The cutter motor of a mower sits in a cup that slides up and down under a sealed tub. A flexible part must close the gap between them.

Datum: the cup's axis, and the lower face of the cup's groove at the middle setting (z = 0).

- Cup: 66 mm across, with a groove 64 mm across and 6 mm high. It travels 10 mm up and 10 mm down and doesn't turn.
- Fixed collar on the tub: about 72.5 mm across, from z = 33.5 up to the tub's underside at z = 47.5.
- A flat wall stands 63 mm ahead of the axis.
- The cup sinks by its own weight of 9 N; this part may hold back no more than 3 N.
- It must keep out hose jets, clippings and fertiliser for years outdoors.
- Yearly need: 30,000.

A sliding seal would jam with grass, so a folded sleeve takes the travel. EPDM of 60 Shore A stands weather, and the piece is stripped off its core after curing.

- It is moulded at the middle setting, 46.5 mm long, so it is stretched or pressed by only 10 mm.
- Between the cuffs lie 32.5 mm of folds, which work from 22.5 to 42.5 mm. Three deep folds with a 1 mm wall hold some 75 mm of wall along their section, so they bend and hardly stretch. I estimate 2.2 N at the lowest setting, to be tested.
- The folds are about 101 mm across, over 12 mm clear of the wall ahead.
- The lower cuff, 63.2 mm in bore and 6 mm high, fills the cup's groove. The upper one, 72 mm in bore and 8 mm high, grips the collar. Both are thick, smooth bands, wide enough for a 4.8 mm cable tie.

CAD program (build123d, mm):

```python
"""Bellows. Ties clamp one cuff in the cup's groove and the other on the guide; its deep folds, of 60 Shore A, hold back a quarter of the cutter's weight. The lower face of the cup's groove, the brief's z = 0, is at z = 64.5 here."""

from build123d import *

TRAY_Z = 112
MOTOR_Z = 65.5
CUP_R = 33


def outline(*corners):
    """A flat face through corners (x, y) or (x, y, radius)."""
    with BuildSketch() as sketch:
        Polygon(*[c[:2] for c in corners], align=None)
        for c in corners:
            if len(c) > 2:
                fillet(sketch.vertices().sort_by_distance((*c[:2], 0))[0], c[2])
    face = sketch.face()
    return face if face.normal_at().Z > 0 else -face


def folds(centre_line, wall):
    """The section of a bellows: a wall of even thickness along a zigzag with rounded turns."""
    with BuildLine() as line:
        FilletPolyline(centre_line, radius=wall * 1.1)
    return Face(line.wire().offset_2d(wall / 2, kind=Kind.ARC))


CUP_FOOT_Z = MOTOR_Z - 3
BELLOWS_Z, FOLD_R = (CUP_FOOT_Z + 2, TRAY_Z - 1), 52
CUP_CUFF_R, GUIDE_CUFF_R = CUP_R + 2.4, 38.8  # outside

low, high = BELLOWS_Z
with BuildPart() as bellows:
    with BuildSketch(Plane.XZ):
        add(folds([(CUP_R + 1, low + 3), (CUP_R + 1.6, low + 8), (FOLD_R, low + 12), (38, low + 17), (FOLD_R, low + 22), (38, low + 27), (FOLD_R, low + 32), (37.8, low + 36.5), (37.3, high - 3)], 1))
        add(outline((CUP_R - 1.4, low), (CUP_CUFF_R, low), (CUP_CUFF_R, low + 6), (CUP_R - 1.4, low + 6)))
        add(outline((36, high - 8), (GUIDE_CUFF_R, high - 8), (GUIDE_CUFF_R, high), (36, high)))
    revolve(axis=Axis.Z)

result = bellows.part
```
